Four round connectors join a delivery cart's chassis to the cables in its screen mast, and this part holds their sockets upright at the mast's foot. From its centre, the sockets stand in a row at 20 and 60 mm to each side, each with an M16 thread, a 20 mm flange below and a nut 19 mm across flats above, and two M4 support points lie in the same row at 40 mm to each side. The mast is lowered over it afterwards through an opening of 30 x 150 mm with 4 mm corners, each plug is pushed and pulled by hand with up to 50 N, and 150 a year are needed for dry, indoor use.

The plate has to be narrow enough for the mast to pass, yet stiff under the plugs. It is 26 x 146 mm with 3 mm corners, which leaves 2 mm all round in the opening. Steel of 2 mm, laser-cut flat and zinc plated, is enough.

The four holes are 16.2 mm for the M16 threads. The flanges need 20 mm, so they stay within the plate's width.

The two 4.5 mm screw holes lie between the sockets, where the nuts leave room for a screw head. From there no socket is more than 20 mm from a support.

The weakest section is across a socket hole, where 9.8 mm of width remains. A 50 N push on an inner socket gives 0.75 N m there, about 115 MPa before counting the clamped flange and nut, which stiffen exactly that place.

The part in CadQuery (millimetres):

```python
"""Socket plate. Stands on its two supports, inside the mast's foot"""

import cadquery as cq

MAST_WAYS = (-60, -20, 20, 60)
SOCKET_HOLE = 16.2
SOCKET_PLATE = (26, 146, 2)
SOCKET_SCREWS = [(0, -40), (0, 40)]
CLEAR = {3: 3.4, 4: 4.5, 5: 5.5, 6: 6.6, 8: 9, 10: 11}

plate = (
    cq.Workplane("XY")
    .box(*SOCKET_PLATE, centered=(True, True, False))
    .edges("|Z")
    .fillet(3)
    .faces(">Z")
    .workplane(origin=(0, 0, 0))
    .pushPoints([(0, y) for y in MAST_WAYS])
    .hole(SOCKET_HOLE)
    .faces(">Z")
    .workplane(origin=(0, 0, 0))
    .pushPoints(SOCKET_SCREWS)
    .hole(CLEAR[4])
)

result = plate
```
